Under each corner of a wooden box's base, 305 x 102 mm, sits one of these feet, giving fingers at least 10 mm of room below the edge. The base has a pilot hole for it, 1.8 mm across and 6.5 mm deep, 21.5 mm in from the short edge and 19 mm in from the long edge, for a brass countersunk screw 2.5 x 16 mm; the foot must not reach past the base's edges or scratch the desk. A hand leaning on one corner of the filled box can put about 67 N on a single foot, and 8,000 are needed a year.

One shape should serve all four corners. The foot is a 25 mm disc with one quarter squared out, symmetrical about its diagonal. Turned by 90 degrees from corner to corner, it always points its square corner outwards, 9 mm and 6.5 mm inside the base's edges.

It is acacia, routed from planed offcuts. The outline has no inside corners, so a cutter of any size can follow it. All feet come from stock of one thickness, which helps the box to stand level.

The height is 12 mm, 2 mm more than the fingers need. The screw head is sunk 2 mm, clear of the desk, and the screw bites 16 + 2 - 12 = 6 mm into the base, just short of the pilot's end. The countersink opens to 9 mm. About 460 mm2 of sole remains, so 67 N gives only 0.15 MPa.

The part in FreeCAD (millimetres):

```python
"""Foot."""

import FreeCAD as App
import Part
from FreeCAD import Vector

FOOT_H = 12
FOOT_D = 25
SCREW_D = 2.5
SCREW_CLEAR = 2.8
SCREW_SUNK = 2
SCREW_SINK = 2 * (SCREW_D + SCREW_SUNK)

start = Vector(0, FOOT_D / 2, 0)
end = Vector(FOOT_D / 2, 0, 0)
corner = Vector(FOOT_D / 2, FOOT_D / 2, 0)

outline = Part.Wire([
    Part.Arc(start, Vector(-FOOT_D / 2, 0, 0), end).toShape(),
    Part.LineSegment(end, corner).toShape(),
    Part.LineSegment(corner, start).toShape(),
])
foot = Part.Face(outline).extrude(Vector(0, 0, FOOT_H))

foot = foot.cut(Part.makeCylinder(SCREW_CLEAR / 2, FOOT_H))
foot = foot.cut(Part.makeCone(SCREW_SINK / 2, 0, SCREW_SINK / 2))

result = foot
Part.show(result)
```
